Background: a fuse clip has two copper jaws that grip the fuse's blade from both sides. Copper alone grips too weakly, so a separate spring squeezes the pair.

Requirements, measured from the line through the two locating pips:
- The jaws' outer faces are 8.4 mm apart at the pips with no fuse in, and move apart when one is pushed in. Each jaw leans in by 2.5° toward the side that the fuse comes from.
- Pips are 2.5 mm across and stand 0.8 mm out of each jaw.
- The jaws' outer edge is 5.75 mm from the pips; beyond it there are 6.3 mm of room before a housing wall.
- The fuse comes in at right angles to that direction, and its path must stay free.
- Force on each jaw with a fuse in: about 90 N.
- Fits by hand without fasteners; stays put when fuses are changed.
- Warm, dry cabinet air.
- 120,000 pieces a year.

A U of flat strip reaches round the jaws' outer edge and leaves the fuse's path open. Hard-rolled 301 stainless needs no plating or heat treatment after forming, so the piece comes finished off a multi-slide.

The strip is 1 mm thick and 10 mm wide. Its legs run 10.2 mm straight, and the two bends have an inside radius of 4 mm, four thicknesses, which hard strip takes without cracking. The back ends about 6 mm beyond the jaws' edge, inside the room given.

On the jaws the legs toe in by 1°, so their tips press. With 90 N on a 15 mm lever, the back sees 90 × 15/1.67 = 810 MPa, which suits hard spring strip but not soft stainless. To give that force, each leg is bent 3.5° further than it sits. Made to the shape in which it sits with no fuse in, the spring would fall well short of 90 N. So the program draws it as it leaves the tool, with 4.5° of toe-in on each leg. Its tips are then 7.6 mm apart, and the legs are spread with hand pliers to pass over the pips.

A 2.7 mm hole in each leg snaps over the jaw's pip and holds the spring while fuses go in and out.

CAD program (OpenSCAD, mm):

```openscad
// Clip spring, drawn as it leaves the tool, not as it sits on the jaws.
// The origin is at the tip of one leg, on its outer face and in the middle of its width.
// X runs along that leg toward the back, Z toward the other leg;
// the line through the pips crosses X at 3.75.

$fn = 96;

PLAY = 0.2;
KNIFE = 4;
CLIP_GAP = 57;
JAW_GAP = 4.95;
JAW = 1.5;
JAW_WIDTH = 11.5;
CLIP_HEIGHT = (CLIP_GAP + JAW_WIDTH) / 2;
// the jaws lean in and grip the fuse's blade on one line, far from the rivets
JAW_ARM = 13.5;
JAW_LEAN = 2.5;
JOGGLE_RISE = (JAW_GAP - KNIFE) / 2 + JAW_ARM * sin(JAW_LEAN);
CLIP_STRIP = 1;
CLIP_WIDTH = 10;
CLIP_RADIUS = 4;
CLIP_LEG = 10.2;
CLIP_AT = [79, 30.5];
PIP_D = 2.5;
PIP_ALONG = 8;
PIP_RISE = JOGGLE_RISE - PIP_ALONG * sin(JAW_LEAN);
CLIP_MOUTH = KNIFE + 2 * (PIP_RISE + JAW) + CLIP_WIDTH * sin(JAW_LEAN);
CLIP_TOE = 1;  // on the jaws the legs toe in, so that their tips press
CLIP_FREE = 3.5;  // degrees that each leg is bent further than it sits: 90 N with a fuse in
CLIP_BACK = CLIP_MOUTH + 2 * CLIP_LEG * sin(CLIP_TOE) - 2 * CLIP_RADIUS * cos(CLIP_TOE);
// [straight, angle of the bend after it]
CLIP_PATH = [[CLIP_LEG, 90 + CLIP_TOE + CLIP_FREE], [CLIP_BACK, 90 + CLIP_TOE + CLIP_FREE], [CLIP_LEG, 0]];

function along(way) = [cos(way), sin(way)];
function left(way) = [-sin(way), cos(way)];

// The points of a line that runs beside the path, side to the left of it;
// radius is that of the path's own bends.
function beside(path, radius, side, at, way = 0, i = 0) =
    i == len(path) ? [] :
    let (
        angle = path[i][1],
        centre = at + path[i][0] * along(way) + radius * left(way),
        steps = ceil($fn * angle / 360)
    )
    concat(
        i == 0 ? [at + side * left(way)] : [],
        [for (k = [0 : steps])
            centre - (radius - side) * left(way + angle * k / max(steps, 1))],
        beside(path, radius, side, centre - radius * left(way + angle), way + angle, i + 1)
    );

// A strip that starts along X on the XY plane and bends toward Z.
module bent_strip(path, radius, thickness, width) {
    start = [0, thickness / 2];
    middle = radius + thickness / 2;
    outer = beside(path, middle, -thickness / 2, start);
    inner = beside(path, middle, thickness / 2, start);
    rotate([90, 0, 0])
        linear_extrude(height = width, center = true)
            polygon(concat(outer, [for (i = [len(inner) - 1 : -1 : 0]) inner[i]]));
}

difference() {
    bent_strip(CLIP_PATH, CLIP_RADIUS, CLIP_STRIP, CLIP_WIDTH);
    // through both legs
    translate([CLIP_HEIGHT - CLIP_AT[1], 0, 0])
        rotate([0, -CLIP_TOE - CLIP_FREE, 0])
            cylinder(d = PIP_D + PLAY, h = 4 * CLIP_MOUTH, center = true);
}
```
